A telescopic column's moving tube needs guiding at its top end, inside a fixed steel cylinder honed to 260 mm H8. Design the sliding piece.

It sits on a round steel seat, 230 mm across and 40 mm high, which travels 400 mm up and down with the tube. Taking the seat's lower edge as datum, it has three M6 threads at 20 mm height, at 77°, 197° and 317°. Rollers at the cylinder's lower end do the rest of the guiding, 745 mm away when the column is right out.

Side force is at most about 2.5 kN. Play in the bore should stay under 0.3 mm, because it shows at the end of a long arm. The booth is between 10 and 40 °C, and we assemble at 20 °C. Nobody will grease it. One per column, 60 columns a year.

Dry sliding on honed steel at low load suits acetal. Over 260 × 40 mm, 2.5 kN is only 0.24 MPa.

The ring is turned from thick tube: 259.85 mm outside, 230.0 mm inside and 40 mm high. The screws draw the split ring down onto its seat, so any room between the two counts as play as well. With 0.1 mm there, the play is 0.25 mm in all in a bore of nominal size, and 0.33 mm at the upper limit of H8. That is 0.03 mm too much. So the inside has the seat's own diameter, which leaves 0.15 to 0.23 mm. Both outer edges are chamfered by 1 mm so that they don't scrape.

Warmth is the difficulty. Acetal grows by about 0.11 mm per metre and degree, so from 20 to 40 °C a closed ring would grow 0.57 mm across and jam. A 10 mm split lets the free ends move round instead. But with that split alone, the screws still hold the two 120° stretches between them that have none. At 40 °C each has grown 0.5 mm more than the steel seat under it, and has to bow out by 0.24 mm on average, where the bore leaves 0.12 mm all round at most, so the ring binds. Cuts right through them would leave three loose pieces. Instead, the ring has a pair of 3 mm slots at 137° and another at 257°, one slot from each edge and 34 mm deep. Between the two stands a tongue, 3 mm thick and free over 28 mm, which bends sideways. At 40 °C it gives way by the 0.5 mm under about 26 N, and the 0.6% of strain does acetal no harm. The wall is then 0.03 mm thicker, where the bore leaves at least 0.07 mm all round. The warm ring also opens a little beside the slots and the split. It would stand up to 0.3 mm off the seat there, but the bore bends it back with less than 20 N at each end. The play still has to be checked on a warm and on a cold column.

Three countersunk holes for M6 match the seat's threads. They are 3 mm deeper than the heads need, so the screws stay clear of the bore as the ring wears.

The model, in CadQuery:

```python
"""Outer glide ring."""

import cadquery as cq

CLEAR = {3: 3.4, 4: 4.5, 5: 5.5, 6: 6.6, 8: 9, 10: 11, 12: 13.5, 16: 17.5}
SLEEVE_D = 280
TUBE_WALL = 10
GLIDE_H, GLIDE_WALL, GLIDE_PLAY, GLIDE_SPLIT, GLIDE_SUNK = 40, 15, 0.15, 10, 3  # the ring sits on a turned seat, and is put in from the top
ARM_ANGLES = (77, 197, 317)
GLIDE_SLOT, SLOT_ANGLES = (3, 34), (137, 257)  # width and depth; a pair of slots, one from each edge, leaves a tongue that gives way to warmth


def countersink(r, z, d, depth, sunk=0):
    """For ISO 10642 heads."""
    head = 0.62 * d + sunk
    cone = cq.Solid.makeCone(0.5 * d, 1.12 * d + sunk, head, cq.Vector(r - head, 0, z), cq.Vector(1, 0, 0))
    return (
        cq.Workplane("YZ", origin=(r - depth, 0, z))
        .circle(CLEAR[d] / 2)
        .extrude(depth)
        .union(cq.Workplane(obj=cone))
    )


def glide_seat(guide_d):
    return guide_d - 2 * TUBE_WALL - 2 * GLIDE_WALL


guide_d = SLEEVE_D

seat = glide_seat(guide_d)
ring = (
    cq.Workplane("XY")
    .circle(seat / 2 + GLIDE_WALL - GLIDE_PLAY / 2)
    .circle(seat / 2)
    .extrude(GLIDE_H)
    .edges("%CIRCLE")
    .chamfer(1)
)
ring = ring.cut(cq.Workplane("XY").box(seat / 2, GLIDE_SPLIT, 2 * GLIDE_H).translate((seat / 2, 0, 0)))

for a in SLOT_ANGLES:
    for y, z in ((-GLIDE_SLOT[0], 0), (GLIDE_SLOT[0], GLIDE_H)):
        slot = cq.Workplane("XY").box(seat / 2, GLIDE_SLOT[0], 2 * GLIDE_SLOT[1]).translate((seat / 2, y, z))
        ring = ring.cut(slot.rotate((0, 0, 0), (0, 0, 1), a))

screw = countersink(seat / 2 + GLIDE_WALL, GLIDE_H / 2, 6, 30, sunk=GLIDE_SUNK)
for a in ARM_ANGLES:
    ring = ring.cut(screw.rotate((0, 0, 0), (0, 0, 1), a))

result = ring
```
